A robot for 60 kg loads stands on a welded pedestal, and this piece is the face that it bolts to. Measured from the turning axis, the robot's flat foot is 830 mm across and brings eight M20 bolts at (±335, ±190) and (±190, ±335), reaching 22 mm below the face, and two 16 mm locating pins at (0, ±310); underneath stands an octagonal steel wall, 620 mm across its main flats, 643 mm across the diagonal ones and 10 mm thick. The arm can tilt the foot with about 10,000 N m when it brakes, everything must stay within 500 mm of the axis, and 1,500 are needed a year.

The piece has to join a steel wall and hold threads, so I make it a flat plate of S235, which welds well. An octagon 800 mm across its main flats covers all the bolts and follows the wall.

When the arm tilts the foot straight toward a bolt, the bolt opposite pulls 10,000 × 0.385 / 0.593 = 6.5 kN. It stands 50 mm outside the wall, so the plate bends there with 325 N m. Over a 100 mm width, 20 mm of thickness gives 49 MPa, well below yield. The same 20 mm gives each M20 thread one diameter of engagement.

The outline and a 480 mm central opening are laser-cut. Threads and pin holes wait until the pedestal is welded, because welding would pull them out of place. Welding bows the face too, and the robot's flat foot needs it flat, so the plate is cut from 25 mm stock and its face is milled down to the drawn 20 mm after welding, before the holes are made. The pin holes are reamed, so that a replacement robot returns to the same position.

The model, in OpenSCAD:

```openscad
// Pedestal top.

$fn = 96;

PLATE_HALF = 400;
PLATE_FLAT = 200;
PLATE_T = 20;
PLATE_HOLE = 480;
BOLT_FAR = 335;
BOLT_NEAR = 190;
BOLT_D = 20;
PIN_CIRCLE = 620;
PIN_D = 16;
eps = 0.1;

module corners(u, v) {
    for (x = [-u, u], y = [-v, v])
        translate([x, y, 0]) children();
}

module ring(circle, count, start = 0) {
    for (k = [0 : count - 1])
        rotate([0, 0, start + 360 * k / count])
            translate([circle / 2, 0, 0]) children();
}

// A hole through the plate
module drill(d) {
    translate([0, 0, -PLATE_T - eps])
        cylinder(d = d, h = PLATE_T + 2 * eps);
}

module octagon(half, flat) {
    polygon([
        [half, -flat], [half, flat], [flat, half], [-flat, half],
        [-half, flat], [-half, -flat], [-flat, -half], [flat, -half]
    ]);
}

difference() {
    translate([0, 0, -PLATE_T])
        linear_extrude(height = PLATE_T)
            octagon(PLATE_HALF, PLATE_FLAT);

    drill(PLATE_HOLE, $fn = 360);

    // bolt threads
    corners(BOLT_FAR, BOLT_NEAR) drill(BOLT_D);
    corners(BOLT_NEAR, BOLT_FAR) drill(BOLT_D);

    // pin holes
    ring(PIN_CIRCLE, 2, 90) drill(PIN_D);
}
```
